The front half of a seat frame has two parallel rails with a cross tube butted between them. Nothing yet holds the three together. Design the part that does, lying on top of them.

- Datum: the middle of the cross tube.
- Rails: 30 mm wide, centres at 170 mm to each side. M6 bolts go down through each, 30 mm ahead of and behind the datum.
- Cross tube: 30 mm wide, with M6 bolts at 50 and 125 mm to each side.
- The frame is 370 mm wide over the rails. A footboard begins 46 mm ahead of the datum.
- One foot can push a single rail forward with 200 N; the frame must stay square.
- Low weight counts. Dry room; one a year.

Keeping the frame square is work in the plane of a flat plate, so no folds or ribs are needed. The 200 N on one rail makes a couple of 200 × 170 = 34 N m at each end. Over bolts 60 mm apart that is 570 N each, with 100 N of direct shear at right angles to it. On a 6 mm bolt in 3 mm sheet this bears with about 32 MPa, low for 5052-H32 aluminium, which weighs a third of steel.

The plate is 366 × 90 mm. That covers both rails, leaves at least 13 mm from the bolts' centres to the edges, and ends 1 mm short of the footboard. Laser cutting places all eight 6.6 mm holes with the outline, so nothing needs marking out.

The model, in build123d:

```python
"""Tie plate."""

from build123d import *

Z = Vector(0, 0, 1)
SIDES = {-1: "left", 1: "right"}
TUBE, TUBE_R = 30, 2
HALF = TUBE / 2
CLEAR = {3: 3.4, 4: 4.5, 6: 6.6, 8: 9, 10: 11, 14: 14.5, 16: 16.5}  # clearance hole for each thread
GUSSET_T = 3
CORNER_R = 2
RAIL_X = 170
FRAME_HALF = RAIL_X + HALF
CROSS_BOLTS = (-125, -50, 50, 125)
TIE_PLATE = 90
TIE_RAIL = 30


def grid(width, height):
    return [(i * width / 2, j * height / 2) for i in SIDES for j in SIDES]


def plate(shape, thickness, drilled):
    """A flat piece on z = 0; drilled lists a diameter and its places for each size of hole."""
    with BuildPart() as flat:
        with BuildSketch():
            add(shape)
            for d, places in drilled:
                with Locations(*places):
                    Circle(d / 2, mode=Mode.SUBTRACT)
        extrude(amount=thickness, dir=Z)
    return flat.part


bolts = [(x, 0) for x in CROSS_BOLTS] + grid(2 * RAIL_X, 2 * TIE_RAIL)

result = plate(RectangleRounded(2 * (FRAME_HALF - TUBE_R), TIE_PLATE, CORNER_R), GUSSET_T, [(CLEAR[6], bolts)])
```
